Second gear in a tiny servo's train: it takes the motor's speed down and hands it on. All heights are from its underside, z up.

- Turns freely on a ground 0.7 mm steel pin, on a fixed boss 1.7 mm across at z 0. The floor round the boss lies at z -0.15.
- Driven from the -x side by a nylon pinion: 9 teeth, module 0.15, shift +0.3, axis 3.825 mm away, teeth from z -0.15 to 0.75.
- Drives a nylon wheel on the +x side: 31 teeth, module 0.2, shift -0.3, axis 3.9 mm away, at z 0.85 to 1.45.
- Pressure angle 25° throughout.
- Another gear, with a wheel 6.3 mm across, rests on top at z 1.7 and turns at its own speed.
- Walls stand 3.4 mm from the axis.
- Passes on 1.0 mN m under load and runs free at about 6,400 rpm, greased.
- Yearly need: 200,000.

Both tooth counts follow from the centre distances: 42 on the wheel and 8 on the pinion. With a shift of -0.3 the wheel is 6.5 mm across and clears the walls by 0.15 mm.

Acetal suits it, because both neighbours are nylon and unlike plastics wear each other less. The pinion is short, 1.0 mm of teeth, so its thin rim of 0.27 mm is a short way to fill. It carries 1.0 mN m / 0.8 mm = 1.25 N.

The wheel is 0.6 mm thick and ends 0.25 mm below the next one. On top of the pinion stands a plain hub 0.1 mm high, so that the gear above rubs on a smooth ring and not on tooth ends.

The bore is 0.72 mm, which asks for precision moulding. Bore and teeth are formed in the same mould half and run true to each other. The gate sits in a dimple in the underside, outside the boss.

The part in build123d (millimetres):

```python
"""Gear A."""

import math
from collections import namedtuple
from build123d import *

LEAD_IN = 0.15
Mesh = namedtuple("Mesh", "module pinion wheel shift backlash")
MESH_1, MESH_2 = Mesh(0.15, 9, 42, 0.3, 0.04), Mesh(0.2, 8, 31, 0.3, 0.03)
PRESSURE_ANGLE = 25  # for strong roots on pinions of few teeth
ADDENDUM, TIP_GAP = 0.95, 0.04  # in modules, and in mm between tip and root
RUN_PLAY = 0.02  # on the diameter; the bores are precision-moulded to 0.005, and the pins ground
FACE_A = 0.6
FACE_B = 0.6
WHEEL_GAP = 0.25
GEAR_BOSS_H, HUB_H = 0.15, 0.1  # the fixed boss under the wheel, and the hub on top of the pinion
DIMPLE_D, DIMPLE_DEPTH = 0.8, 0.2  # each wheel's gate is sunk in its underside
WHEEL_GATE_R = 2.1
DECK = 9.8  # the floor under the gear, as a height in the servo; only differences from it shape the part
GEAR_A_Z = DECK + GEAR_BOSS_H
GEAR_B_Z = GEAR_A_Z + FACE_A + WHEEL_GAP
GEAR_C_Z = GEAR_B_Z + FACE_B + WHEEL_GAP
PIN_D = 0.7
ON_BASE = (Align.CENTER, Align.CENTER, Align.MIN)


def level(z):
    return Plane.XY.offset(z)


def polar(r, degrees):
    return r * math.cos(math.radians(degrees)), r * math.sin(math.radians(degrees))


def turned(points, x=0.0):
    """A solid of revolution about the upright axis at x, from (radius, z) points."""
    with BuildPart() as body:
        with BuildSketch(Plane.XZ):
            Polygon(*[(x + r, z) for r, z in points], align=None)
        revolve(axis=Axis((x, 0, 0), (0, 0, 1)))
    return body.part


def bore(d, mouth, end, x=0.0, lead_in=LEAD_IN):
    """A bore from z = mouth to z = end with a lead-in at its mouth."""
    way = math.copysign(lead_in, end - mouth)
    return turned([(0, mouth), (d / 2 + lead_in, mouth), (d / 2, mouth + way), (d / 2, end), (0, end)], x)


def tip_radius(mesh, count, shift):
    return mesh.module * (count / 2 + shift + ADDENDUM)


def root_radius(mesh, count, shift):
    return mesh.module * (count / 2 + shift - ADDENDUM) - TIP_GAP


def teeth(z, mesh, count, shift, thinning, first):
    """An involute gear's section at height z with full-round roots; its first tooth points at that angle."""
    alpha, step = math.radians(PRESSURE_ANGLE), 360 / count
    base_r, tip_r, root_r = mesh.module * count / 2 * math.cos(alpha), tip_radius(mesh, count, shift), root_radius(mesh, count, shift)
    half_at_base = (math.pi / 2 + 2 * shift * math.tan(alpha) - thinning / mesh.module) / count + math.tan(alpha) - alpha

    def roll_at(r):
        return math.sqrt(max((r / base_r) ** 2 - 1, 0))

    def half_tooth(roll):
        return half_at_base - roll + math.atan(roll)

    # The root's round touches both flanks; they start from it, or from the base circle
    round_r = 0
    for _ in range(30):
        round_r = base_r * (math.pi / count - half_tooth(roll_at(root_r + round_r)))
    start = max(roll_at(root_r + round_r) - round_r / base_r, 0)
    rolls = [start + (roll_at(tip_r) - start) * math.sqrt(k / 5) for k in range(6)]
    flank = [(base_r * math.hypot(1, roll), math.degrees(half_tooth(roll))) for roll in rolls]
    (foot_r, foot), tip = flank[0], flank[-1][1]
    with BuildSketch(level(z)) as section:
        with BuildLine():
            for a in (first + k * step for k in range(count)):
                Spline(*(polar(r, a - half) for r, half in flank))
                Line(polar(tip_r, a - tip), polar(tip_r, a + tip))
                Spline(*(polar(r, a + half) for r, half in reversed(flank)))
                ThreePointArc(polar(foot_r, a + foot), polar(root_r, a + step / 2), polar(foot_r, a + step - foot))
        make_face()
    return section.sketch


def pinion_teeth(z, mesh, toward):
    """A tooth points toward the wheel."""
    return teeth(z, mesh, mesh.pinion, mesh.shift, 0, toward)


def wheel_teeth(z, mesh, toward):
    """A gap points toward the pinion."""
    return teeth(z, mesh, mesh.wheel, -mesh.shift, mesh.backlash, toward + 180 / mesh.wheel)


def gate_dimple(r):
    """In the wheel's underside; the gate breaks off inside it, clear of the floor below"""
    with BuildPart() as dimple:
        with Locations((-r, 0, 0)):
            Cone(DIMPLE_D / 2, (DIMPLE_D - DIMPLE_DEPTH) / 2, DIMPLE_DEPTH, align=ON_BASE)
    return dimple.part


wheel = MESH_1
pinion = MESH_2
toward_driver = 180
toward_driven = 0
face = FACE_A
height = GEAR_C_Z - GEAR_A_Z
hub = HUB_H
shaft_d = PIN_D

with BuildPart() as gear:
    extrude(wheel_teeth(0, wheel, toward_driver), face)
    extrude(pinion_teeth(face, pinion, toward_driven), height - face - hub)
    Cylinder(root_radius(pinion, pinion.pinion, pinion.shift) - RUN_PLAY, height, align=ON_BASE)
    add(bore(shaft_d + RUN_PLAY, 0, height, lead_in=LEAD_IN / 2), mode=Mode.SUBTRACT)
    add(gate_dimple(WHEEL_GATE_R), mode=Mode.SUBTRACT)

result = gear.part
```
